A strip closes the gap under the double doors of an air shower, and loaded carts roll over it.

- Datum: top of a 2 mm base plate, at the doorway's outer face
- Ends: welded between two door posts, 1118 mm apart; the feet only rest on base plate and tread
- Leaves: their undersides pass 14 mm above the datum. A rubber lip below them reaches down another 4.7 mm when free, lies from 20 to 34 mm behind the outer face, and wants 10 to 30% of squeeze
- It has to cover the joint between base plate and floor tread, 70 mm behind the outer face
- A solid bar, 6 wide and 1100 long, props its middle; its height can be chosen
- Wheel: 750 N, 30 mm wide, anywhere
- Total height over the building floor: 15 mm at most
- Wiped with isopropanol; 240 a year

Both the seal and the cart want a low, smooth hump. I fold it from 2 mm stainless 304, cut by laser: two ramps and a flat crown.

The top lies 10 mm above the base plate, so the lip is squeezed from 4.7 to 4, or 15%. Over the building floor that makes 12 mm.

The strip is 80 deep at its foot and so covers the joint at 70. Each ramp rises 8 mm over 18. The flat starts about 18.5 mm behind the outer face, just ahead of the lip.

The bar is made 8 high, to meet the crown's underside. The toes can slide outward, so a bend is no firm prop: a wheel on it spans from bar to toe, 37 mm, and bends the sheet by 750 x 19 x 18 / 37, or 6930 Nmm. A 30 mm strip alone would see 347 MPa, above the yield of 205. But the sheet runs on to both sides and shares the load over about 0.6 of the span more, 52 mm in all: 6930 over 52 x 2² / 6 is 200 MPa. That is only just below the yield; what is left for a jolt is the stiffness that the bends give along the strip, which this sum leaves out. Without the bar the span would be 80, and the sheet would yield at 288 MPa by the same sum.

The cut toes are broken by 0.5 mm, for wheels and hands.

The model, in OpenSCAD:

```openscad
// Threshold. Its toes are broken 0.5 with a flap brush.
// z = 0 is the top of the base plate; y = 0 is the strip's middle, 40 behind the doorway's outer face.

$fn = 96;

WIDTH = 1720;
BOX = 250;
HALF = WIDTH / 2 - BOX;
PLATE = 2;
SPACER_HEAD = 1;  // flat heads of the rivet nuts that keep door frames a taped joint off the boxes
FRAME_X = HALF - SPACER_HEAD;
BASE_T = 2;
FRAME_W = 50;
JAMB_X = FRAME_X - FRAME_W;
SILL_H = 12;
SILL_W = 80;
SILL_RAMP = 18;
SILL_RISE = SILL_H - BASE_T - PLATE;

crown = SILL_W / 2 - SILL_RAMP;
turn = atan2(SILL_RISE, SILL_RAMP);
setback = PLATE * tan(turn / 2);  // from the sharp corner to the start of the bend
bend_steps = ceil($fn * turn / 360);

// One face of the bent sheet, from toe to toe, with radius r in its bends.
// The inside radius is one thickness.
function face(r) = [
    [-SILL_W / 2 - (r - PLATE) * sin(turn), (r - PLATE) * cos(turn)],
    for (side = [-1, 1], k = [0 : bend_steps])
        let (a = turn * (k / bend_steps - (side < 0 ? 1 : 0)))
        [side * (crown - setback) + r * sin(a), SILL_RISE - PLATE + r * cos(a)],
    [SILL_W / 2 + (r - PLATE) * sin(turn), (r - PLATE) * cos(turn)]
];

function reversed(points) = [for (i = [len(points) - 1 : -1 : 0]) points[i]];

// A section, drawn in y and z, that runs along x.
module length_of(length) {
    rotate([90, 0, 90])
        linear_extrude(length, center = true)
            children();
}

length_of(2 * JAMB_X)
    polygon(concat(face(PLATE), reversed(face(2 * PLATE))));
```
